Design the elbow housing of a painting arm. Origin: J3's axis, midway across the link; z runs toward the forearm.

J3's reducer enters from +y: body 115 mm, flange 147 seated at y = 72, twelve M5 on 132. Its 60 mm square motor reaches y = −94. On the other side a hollow pivot disc, 136 across and 10 thick, ends at y = −80, with six M4 on 122. The upper arm's inner faces are at y = ±82, and a bar between them comes within 108 mm of J3, behind the elbow. The inner face at y = −82 has a notch 4 mm wide, which lies at x = 81, z = 0 when J3 is at zero; a gauge blade must enter it and a like notch in the elbow.

The neck casting seats at z = 120, over x = −113 to 56 and y = ±80. A motor tail, 36 across at x = −4, sticks out of it back to z = 82. Lines run along x = −45, and a fitter must reach them at z = −30 from behind.

Peak torque is 372 N m. Vapour outside, purge air inside. 40 a year.

The housing is a closed box full of drive and leads, so it is sand-cast in A356 over a core, then machined at its seats.

The neck's middle lies 28 mm to one side of J3. The box therefore leans by 13°, since 120 × tan 13° = 28 mm, and is cut square at z = 120.

It is 164 mm wide round J3. Square rear corners would reach 82 × √2 = 116 mm and strike the bar at 108. With 40 mm radii they reach 99.

The reducer's wall is 18 mm thick for its M5 threads; the side walls are 7. A round mouth of about 106 mm admits the motor's tail. Four M6 threads, 128 mm apart along x, and two dowels hold the neck: 372 / 0.128 / 2 = 1.45 kN a screw.

A 48 × 72 mm hatch opening at the rear, in a milled recess, gives the fitter his way to the lines.

The model, in CadQuery:

```python
"""Elbow."""

import math
import cadquery as cq

PITCH = {3: 0.5, 4: 0.7, 5: 0.8, 6: 1, 8: 1.25, 10: 1.5, 12: 1.75}
LEAD_IN = 0.5
DRAFT, STOCK = 1.5, 3  # sand castings
PRINT = 25  # length of a core's print
LARGE_PCD, LARGE_N, LARGE_M, LARGE_BODY = 132, 12, 5, 115  # J3's reducer, strain wave size 32
BARREL_R = 82
LINK_HALF = 80
DRIVE_SEAT = 72
DRIVE_RECESS = 152
ROOM_Y = (-58, 54)  # the cavity, from the pivot disc's wall to the reducer's
TRUNNION_D = 136
TRUNNION_T = 10
TRUNNION_PCD = 122
TRUNNION_WAY = 108
ELBOW_LEAN, ELBOW_CORNER, ELBOW_FRONT, ELBOW_MOUTH, NECK_X = -13, 40, 120, 124, -28
ELBOW_HATCH, ELBOW_HATCH_WAY, ELBOW_HATCH_Z = (76, 104), (48, 72), -77
ELBOW_HATCH_SCREWS = [(x, y) for x in (-30, 30) for y in (-44, 44)]
NECK_SCREWS = [(NECK_X + x, y) for x in (-64, 64) for y in (-62, 62)]
NECK_DOWELS = [(NECK_X - 70, 46), (NECK_X + 70, -46)]
NOTCH, NOTCH_R = (14, 4, 5), 81
RIDGE = STOCK + 2.5  # machining stock at the parting, where the draft adds to it

# The elbow's box leans against the forearm's axis
LEAN = math.radians(ELBOW_LEAN)
BOX_X = cq.Vector(math.cos(LEAN), 0, -math.sin(LEAN))
BOX_Z = cq.Vector(math.sin(LEAN), 0, math.cos(LEAN))
BOX_PLANE = cq.Plane(origin=(0, 0, 0), xDir=BOX_X, normal=(0, -1, 0))
HATCH_PLANE = cq.Plane(origin=BOX_Z * ELBOW_HATCH_Z, xDir=BOX_X, normal=BOX_Z * -1)


def polar(r, angle):
    return r * math.cos(math.radians(angle)), r * math.sin(math.radians(angle))


def circle_of(pcd, count, start=0.0):
    """Points of a bolt circle."""
    return [polar(pcd / 2, start + 360 * k / count) for k in range(count)]


def holes(body, face, points, d, depth):
    return body.copyWorkplane(face).pushPoints(points).hole(d, depth)


def tapped(body, face, points, m, depth):
    """Blind threads, drilled three pitches deeper."""
    body = holes(body, face, points, m, depth)
    return holes(body, face, points, m - PITCH[m], depth + 3 * PITCH[m])


def seat(body, face, d, depth):
    """A bore with a lead-in."""
    bore = (
        cq.Workplane("XZ")
        .polyline([(0, 0), (d / 2 + LEAD_IN, 0), (d / 2, -LEAD_IN), (d / 2, -depth), (0, -depth)])
        .close()
        .revolve(360, (0, 0, 0), (0, 1, 0))
    )
    return body.cut(bore.val().moved(cq.Location(face.plane)))


def drawn(profile, half, edge, back=None):
    """A cast body: an outline in X and Z, drawn with draft to both sides of the parting at Y = 0."""
    rear = cq.Workplane(BOX_PLANE).placeSketch(profile).extrude(back or half, taper=DRAFT)
    front = cq.Workplane(BOX_PLANE).placeSketch(profile).extrude(half, taper=DRAFT).mirror("XZ")
    return rear.union(front).faces("<Y or >Y").edges().fillet(edge)


def core_print(centre, way, d, z0, z1):
    """A round neck of a core that runs out into its print, tapered to leave the sand."""
    slope = math.tan(math.radians(2))
    way = cq.Vector(*way)
    return cq.Solid.makeCone(d / 2, d / 2 - slope * (z1 - z0), z1 - z0, cq.Vector(*centre) + way * z0, way)


def elbow_profile(half, rear, front, corner):
    """The elbow's box leans against the forearm's axis, and ends square to it."""
    right, left = [(front - x * BOX_X.z) / BOX_X.x for x in (half, -half)]
    return (
        cq.Sketch()
        .polygon([(-half, -rear), (half, -rear), (half, right), (-half, left), (-half, -rear)])
        .vertices("<Y")
        .fillet(corner)
        .reset()
    )


def elbow_skin():
    return drawn(elbow_profile(BARREL_R, BARREL_R, ELBOW_FRONT + RIDGE, ELBOW_CORNER), LINK_HALF + STOCK, 8)


def elbow_core():
    room = elbow_profile(BARREL_R - 7, BARREL_R - 14, ELBOW_FRONT - 18, ELBOW_CORNER - 7)
    x, z0, z1 = ELBOW_HATCH_WAY[0] / 2, -BARREL_R - PRINT, -60
    hatch_way = cq.Sketch().polygon([(-x, z0), (x, z0), (x, z1), (-x, z1), (-x, z0)])
    return (
        drawn(room, ROOM_Y[1], 5, -ROOM_Y[0])
        # The cored ways for a drive cartridge on +Y and a trunnion on -Y
        .union(core_print((0, 0, 0), (0, 1, 0), LARGE_BODY - 2 * STOCK, ROOM_Y[1] - 8, LINK_HALF + PRINT))
        .union(core_print((0, 0, 0), (0, -1, 0), TRUNNION_WAY - 2 * STOCK, -ROOM_Y[0] - 8, LINK_HALF + PRINT))
        .union(core_print((NECK_X, 0, 0), (0, 0, 1), ELBOW_MOUTH - 16, ELBOW_FRONT - 28, ELBOW_FRONT + PRINT))
        .union(drawn(hatch_way, ELBOW_HATCH_WAY[1] / 2, 8))
    )


def drive_seats(body):
    drive = cq.Workplane("ZX", origin=(0, DRIVE_SEAT, 0))
    body = holes(body, cq.Workplane("ZX", origin=(0, LINK_HALF, 0)), [(0, 0)], DRIVE_RECESS - 2, LINK_HALF - DRIVE_SEAT)
    body = seat(body, drive, LARGE_BODY, DRIVE_SEAT - ROOM_Y[1] + 1)
    body = tapped(body, drive, circle_of(LARGE_PCD, LARGE_N, 180 / LARGE_N), LARGE_M, 11)
    floor = LINK_HALF - TRUNNION_T
    trunnion = cq.Workplane("XZ", origin=(0, -floor, 0))
    body = seat(body, cq.Workplane("XZ", origin=(0, -LINK_HALF, 0)), TRUNNION_D, TRUNNION_T)
    body = holes(body, trunnion, [(0, 0)], TRUNNION_WAY, floor + ROOM_Y[0] + 1)
    return tapped(body, trunnion, circle_of(TRUNNION_PCD, 6), 4, 8)


def elbow_hatch_outline(play=0.0):
    return cq.Sketch().rect(ELBOW_HATCH[0] + 2 * play, ELBOW_HATCH[1] + 2 * play).vertices().fillet(8 + play).reset()


elbow = (
    elbow_skin()
    .cut(elbow_core())
    .intersect(
        cq.Workplane("XY", origin=(0, 0, -200)).box(400, 2 * LINK_HALF, 200 + ELBOW_FRONT, centered=(True, True, False))
    )
)
elbow = drive_seats(elbow)

neck = cq.Workplane("XY", origin=(0, 0, ELBOW_FRONT))
elbow = tapped(elbow, neck, NECK_SCREWS, 6, 13)
elbow = holes(elbow, neck, NECK_DOWELS, 5, 10)

elbow = elbow.cut(cq.Workplane(HATCH_PLANE).placeSketch(elbow_hatch_outline(0.5)).extrude(10))
elbow = holes(elbow, cq.Workplane(HATCH_PLANE), ELBOW_HATCH_SCREWS, 4, 14)

length, width, depth = NOTCH
elbow = elbow.cut(
    cq.Workplane("XZ", origin=(0, -LINK_HALF, 0)).center(NOTCH_R, 0).slot2D(length, width).extrude(-depth)
)

result = elbow
```
